Please design the right-hand side of a plywood music box, 52 mm long and 38 mm high, higher only where the lid's pivot needs it. Positions run from the middle of the lower edge, rearward and up.

- **Front and rear walls:** each sends four fingers, 3.6 mm high, through to this wall's outer face. They are centred 6, 14.2, 22.4 and 30.6 mm up and take the last 4 mm of length at each end.
- **Floor:** 4 mm thick, level with the lower edge, with three tabs 9.4 mm wide at −13, 0 and 13.
- **Lid:** it turns on a tab of 3 x 4 mm section, centred 16.4 mm rearward and 36 mm up, reaching the outer face.
- **Crank:** a 2.4 mm shaft passes through at 16 mm rearward, 20.3 mm up. Its 5.7 mm knob is already fitted when the wall goes on.

The joints are glued; the lid tab stays free. We build 100,000 boxes a year, one of these in each.

Most of the outline follows from the neighbours; the lid pivot and the crank opening are what need deciding.

The lid tab measures 5.0 mm across its corners, so it turns in a 5.5 mm hole. That hole reaches 38.75 mm up, above the wall's 38 mm edge, so a round ear of 5.4 mm radius rises there and leaves 2.65 mm of wood round the hole.

The crank hole is 6.2 mm, because the wall is threaded over the finished knob. The running shaft then has 1.9 mm of air all round and never rubs.

Plywood 4 mm thick brings the fingers and tabs flush. Slots for them are 0.1 mm wider than the wood they take, for glue. All cuts go straight through, so a laser makes the whole panel.

CAD program (FreeCAD, mm):

```python
"""Right wall."""

import FreeCAD as App
import Part
from FreeCAD import Vector

PLY = 4
DEPTH = 52
HEIGHT = 38
GLUE_GAP = 0.1
FINGER, FINGER_PITCH, FIRST_FINGER, FINGERS = 3.6, 8.2, 6, 4
FINGER_HEIGHTS = [FIRST_FINGER + k * FINGER_PITCH for k in range(FINGERS)]
TAB = 9.4
TAB_PITCH = 13
HINGE_Y, HINGE_Z, EAR_R = 16.4, HEIGHT - PLY / 2, 5.4
SIDE_TABS = 3
HINGE_HOLE = 5.5
CRANK_HOLE = 6.2  # passes the knob, so that the movement is finished and played before it is cased
SHAFT_Y = 16
SHAFT_Z = 20.3


def make_slot(x, y, length, width):
    return Part.makeBox(length, width, 3 * PLY, Vector(x - length / 2, y - width / 2, -PLY))


def make_hole(x, y, diameter):
    return Part.makeCylinder(diameter / 2, 3 * PLY, Vector(x, y, -PLY))


def make_left_wall():
    panel = Part.makeBox(DEPTH, HEIGHT, PLY, Vector(-DEPTH / 2, 0, 0))
    ear = Part.makeCylinder(EAR_R, PLY, Vector(HINGE_Y, HINGE_Z, 0))
    cuts = [make_hole(HINGE_Y, HINGE_Z, HINGE_HOLE)]
    cuts += [
        make_slot(side * DEPTH / 2, z, 2 * PLY, FINGER + GLUE_GAP)
        for side in (-1, 1)
        for z in FINGER_HEIGHTS
    ]
    cuts += [
        make_slot((k - (SIDE_TABS - 1) / 2) * TAB_PITCH, 0, TAB + GLUE_GAP, 2 * PLY)
        for k in range(SIDE_TABS)
    ]
    return panel.fuse(ear).removeSplitter().cut(cuts)


wall = make_left_wall().cut(make_hole(SHAFT_Y, SHAFT_Z, CRANK_HOLE)).removeSplitter()

result = wall
Part.show(result)
```
